- The lit amber arrow in a toy's upright, which shows a toddler the letter that the drum has stopped at.
- Datum: the centre of the upright's ball shape. Its shell lies between radii of 77.5 and 79.5 mm.
- The shell's window is an arrowhead, about 19 mm wide and 9 mm high, with rounded corners. It lies about 33 to 42 mm from the datum along the drum's axle, with its point toward the drum. It is cut through the shell square to the axle, and its sides widen inward by 1°.
- Behind the shell, moulded supports end at a radius of about 76.4 mm. They are fitted after the lens.
- One small lamp sits close behind. The whole arrow should glow, without a bright spot.
- It must not come out under a 67 N pull or be pushed in by a finger. No sharp edges.
- The same lens must fit the left and the right upright. 400,000 a year.

A lamp so close behind would show as a dot, so the lens has to spread the light itself. Its 1.4 mm wall is covered with small round pebbles, 1.7 mm apart, which stand 0.25 mm out of both faces. They are cut into both halves of the mould.

The material is amber polycarbonate, which is clear and tough enough for a child's knocks. The arrow fills the window with 0.1 mm of room at each side and stands 0.4 mm proud, with a 0.5 mm radius round its edge.

A flange reaches 1 mm beyond the arrow all round, behind the shell. It is about 1.1 mm thick and just fills the space between the shell and the supports, so the lens is trapped without glue or screws. The arrow is symmetrical about its point, so one mould serves both uprights.

The model, in FreeCAD:

```python
"""Pointer lens."""

import FreeCAD as App
import Part
from FreeCAD import Vector
from math import hypot, radians, sin, tan

WALL = 2
DRAFT = 1
HEAD_R = 79.5
LENS_R, LENS_WALL, LENS_BACK = HEAD_R + 0.4, 1.4, 76.4
LENS_OUTLINE = [(-11.5, 42, 2), (-7.5, 37, 8), (0, 32.5, 4), (7.5, 37, 8), (11.5, 42, 2)]


def outline(corners, z, more=0):
    """A wire at height z with the corners (x, y, radius), grown by more."""
    up = Vector(0, 0, 1)
    spots = [Vector(x, y, z) for x, y, _ in corners]
    arcs = []
    for i, (_, _, radius) in enumerate(corners):
        back = (spots[i - 1] - spots[i]).normalize()
        ahead = (spots[(i + 1) % len(spots)] - spots[i]).normalize()
        inward = (back + ahead).normalize()
        centre = spots[i] + inward * (radius / sin(inward.getAngle(ahead)))
        ways = [up.cross(back), inward * -1, ahead.cross(up)]
        arcs.append(Part.Arc(*[centre + way * (radius + more) for way in ways]))
    edges = []
    for arc, following in zip(arcs, arcs[1:] + arcs[:1]):
        edges.append(arc.toShape())
        edges.append(Part.LineSegment(arc.EndPoint, following.StartPoint).toShape())
    return Part.Wire(edges)


def drafted(corners, root, tip, draft=DRAFT, more=0):
    """A solid on an outline, grown by more at z = tip and widening to z = root."""
    height = tip - root
    wide = outline(corners, root, more + height * tan(radians(draft)))
    return Part.makeLoft([wide, outline(corners, tip, more)], True, True)


def orb(radius):
    return Part.makeSphere(radius)


def honeycomb(pitch, radius):
    spots = [(pitch * (i + j / 2), pitch * j * sin(radians(60))) for i in range(-8, 9) for j in range(-8, 9)]
    return [spot for spot in spots if hypot(*spot) < radius]


def pebbles(body, spots, radius, wall):
    """Small lenses that spread the light, in a spherical wall about the origin."""
    for x, y in spots:
        z = ((radius - wall / 2) ** 2 - x ** 2 - y ** 2) ** 0.5
        # they stand out of both faces
        body = body.fuse(Part.makeSphere(wall / 2 + 0.25, Vector(x, y, z)))
    return body


def lens_plug(more):
    return drafted(LENS_OUTLINE, 60, 74, more=more)


lens = lens_plug(0).common(orb(LENS_R))
front = [face for face in lens.Faces if isinstance(face.Surface, Part.Sphere)][0]
lens = lens.makeFillet(0.5, front.Edges)
flange = lens_plug(1).common(orb(HEAD_R - WALL - 0.03))
pocket = lens_plug(-1.3).common(orb(LENS_R - LENS_WALL))
lens = lens.fuse(flange).cut(orb(LENS_BACK)).cut(pocket)

result = pebbles(
    lens,
    [(x, y + 38.2) for x, y in honeycomb(1.7, 8) if y < 2 and abs(x) < 1.3 * y + 4.6],
    LENS_R,
    LENS_WALL,
)
Part.show(result)
```
